Two of these hang a cross shaft under a cart's deck; the shaft carries a wheel that lifts the cart for turning. From the shaft's axis the deck's underside is 47 mm up. The shaft is 30 mm thick with 20 mm journals at its ends, and its levers are welded on before it is fitted, so it can only come up from below. Each journal turns in a flanged plastic bush, 24 mm outside and 8 mm long, pushed in from the end. With the cart lifted, the shaft presses up and rearward with at most 2.7 kN on one bracket. The spot is wet and dirty, and 120 are needed a year.

The shaft can't be threaded through a closed eye, and a split bearing would need bolts. The load helps: with the cart lifted it presses upward, so the lower side of the eye may be open.

I laser-cut a 6 mm plate of 304 with a 24.3 mm hole and a 20.6 mm slot leading down from it. The journal rises through the slot, and the bush then slides in round it. At 24 mm the bush is wider than the slot and can't drop out; it only has to be kept from sliding back along the shaft.

The bush bears with 2,700 / (24 × 6) = 19 MPa. About 16 mm of plate is left on either side of the hole. The plate widens from 52 mm to 64 mm at the deck, to give a longer weld.

CAD program (OpenSCAD, mm):

```openscad
// Rock bracket.

$fn = 96;

SLAB = 6;
DECK_Z = 222;
ROCK = [0, 305, 175];
ROCK_JOURNAL = 20;
BUSH_D = 24;

top = DECK_Z - ROCK.z;
top_half = 32;
foot_half = 26;
foot_z = -24;
foot_r = 6;

// A plate that widens towards the deck, with its two lower corners rounded.
module outline() {
    corner = 90 + atan((top_half - foot_half) / (top - foot_z));
    u = foot_half - foot_r / tan(corner / 2);
    hull() {
        for (side = [-1, 1])
            translate([side * u, foot_z + foot_r])
                circle(r = foot_r);
        polygon([[0, 0], [top_half, top], [-top_half, top]]);
    }
}

rotate([90, 0, 90])
    linear_extrude(SLAB)
        difference() {
            outline();
            circle(d = BUSH_D + 0.3);
            // The journal drops in through a slot open at the foot.
            translate([-ROCK_JOURNAL / 2 - 0.3, -30])
                square([ROCK_JOURNAL + 0.6, 30]);
        }
```
